A diving helmet's flat acrylic window, 12 mm thick, needs a part on its outer face that spreads the pull of its screws. The window is 200 x 133 mm with its four corners cut off 18 mm along each side. Measured from its centre, six M4 screws with 9.4 mm heads pass through it at (±47, ±58.5) and (±92, 0) mm. Behind it a soft gasket, 15 mm wide along the sides and 17 mm at the cut corners, must be pressed from 2 to 1.6 mm. The view through the gasket must not be narrowed. It works in sea water, gets knocked, and is taken off with a screwdriver; 200 are needed a year.

The job is to spread six screw heads over acrylic without taking any view. A flat ring does it, laser-cut from 2.5 mm brass sheet, tumbled and nickel-plated.

The outline follows the window. The opening is 170 x 103 mm with 12 mm corner cuts, so the border is 15 mm wide along the sides and lies exactly over the gasket. The 9.4 mm heads sit wholly on that border, 8 mm from the outer edge to their centres. The holes are 4.5 mm, which leaves 4.75 mm of metal on the inner side.

The frame need not bridge the 94 mm between screws by itself. Per millimetre of width, 12 mm of acrylic is about three times as stiff as 2.5 mm of brass (3 GPa × 12³ against 110 GPa × 2.5³). The pane presses the gasket, and the frame protects the pane under the heads.

The part in OpenSCAD (millimetres):

```openscad
// Window frame.

$fn = 96;

M4 = [4, 0.7];
CLEAR = 4.5;
WINDOW_W = 200;
WINDOW_H = 133;
WINDOW_CORNER = 18;
BORDER = 15;
OPENING_CORNER = 12;
SCREW_X = 47;
SCREW_EDGE = 2 * M4[0]; // the acrylic needs two diameters from each screw to its edge
FRAME_T = 2.5;
WINDOW_SCREWS = [
    for (s = [-1, 1])
        for (p = [
            [SCREW_X, WINDOW_H / 2 - SCREW_EDGE],
            [WINDOW_W / 2 - SCREW_EDGE, 0],
            [SCREW_X, SCREW_EDGE - WINDOW_H / 2]
        ])
            [s * p[0], p[1]]
];

module octagon(w, h, corner) {
    hull() {
        square([w - 2 * corner, h], center = true);
        square([w, h - 2 * corner], center = true);
    }
}

module opening() {
    octagon(WINDOW_W - 2 * BORDER, WINDOW_H - 2 * BORDER, OPENING_CORNER);
}

linear_extrude(FRAME_T)
    difference() {
        octagon(WINDOW_W, WINDOW_H, WINDOW_CORNER);
        for (p = WINDOW_SCREWS)
            translate(p)
                circle(d = CLEAR);
        opening();
    }
```
